Each drive wheel of an indoor robot hangs on an arm that rocks ±5° about a pin. The pin passes two aluminium cheeks, each 9 mm thick with a 10 mm bore; measured from the outer face of the first, the second ends at 51.4 mm, and between them two plastic bushes of 10.02 mm bore load it 10.2 mm from the middles of the cheeks. Each bush can load it with 600 N, there are 14 mm free outside the first cheek in the robot, a dealer must be able to draw it out with hand tools once the drive is on the bench, and 200 a year are needed.

The pin carries little motion but must come out again. I turn it with a head at one end and a groove for a standard circlip at the other, so it goes in from one side and needs no thread.

Bending decides the diameter. 600 N at 10.2 mm makes 6,120 N mm, which over 97 mm³ is 63 MPa. Stainless 303 yields at about 200 MPa, turns well and gives the plastic bushes a surface that does not rust.

The shank is 9.96 mm, which leaves 0.04 mm in the cheeks and 0.06 mm in the bushes, so it slides in by hand. The groove is 9.6 mm across and 1.1 wide and starts 51.4 mm from the head, right at the second cheek. Behind it 2.4 mm of shank, chamfer included, back the clip. It lies outside the loaded length, so it does not weaken the pin there.

The head is 14 mm across and 2.5 mm thick. A 0.5 mm chamfer at the other end leads the pin through the bushes.

The part in OpenSCAD (millimetres):

```openscad
// Pivot pin.

$fn = 96;

ARM_T = 31;
PIVOT_D = 10;
CHEEK_T = 9;
PIVOT_PIN = PIVOT_D - 0.04;
PIVOT_HEAD = 14;
PIVOT_HEAD_H = 2.5;
PIVOT_END = 3.5;
CLIP_GROOVE = 9.6;  // DIN 471 10 x 1
CLIP_SLOT = 1.1;
FORK_GAP = ARM_T + 2.4;
FORK_L = FORK_GAP + 2 * CHEEK_T;
LEAD_IN = 0.5;

module pin() {
    bottom = -FORK_L - PIVOT_END;
    groove = [-FORK_L - CLIP_SLOT, -FORK_L];

    rotate_extrude()
        polygon([
            [0, bottom],
            [PIVOT_PIN / 2 - LEAD_IN, bottom],
            [PIVOT_PIN / 2, bottom + LEAD_IN],
            [PIVOT_PIN / 2, groove[0]],
            [CLIP_GROOVE / 2, groove[0]],
            [CLIP_GROOVE / 2, groove[1]],
            [PIVOT_PIN / 2, groove[1]],
            [PIVOT_PIN / 2, 0],
            [PIVOT_HEAD / 2, 0],
            [PIVOT_HEAD / 2, PIVOT_HEAD_H - LEAD_IN],
            [PIVOT_HEAD / 2 - LEAD_IN, PIVOT_HEAD_H],
            [0, PIVOT_HEAD_H]
        ]);
}

pin();
```
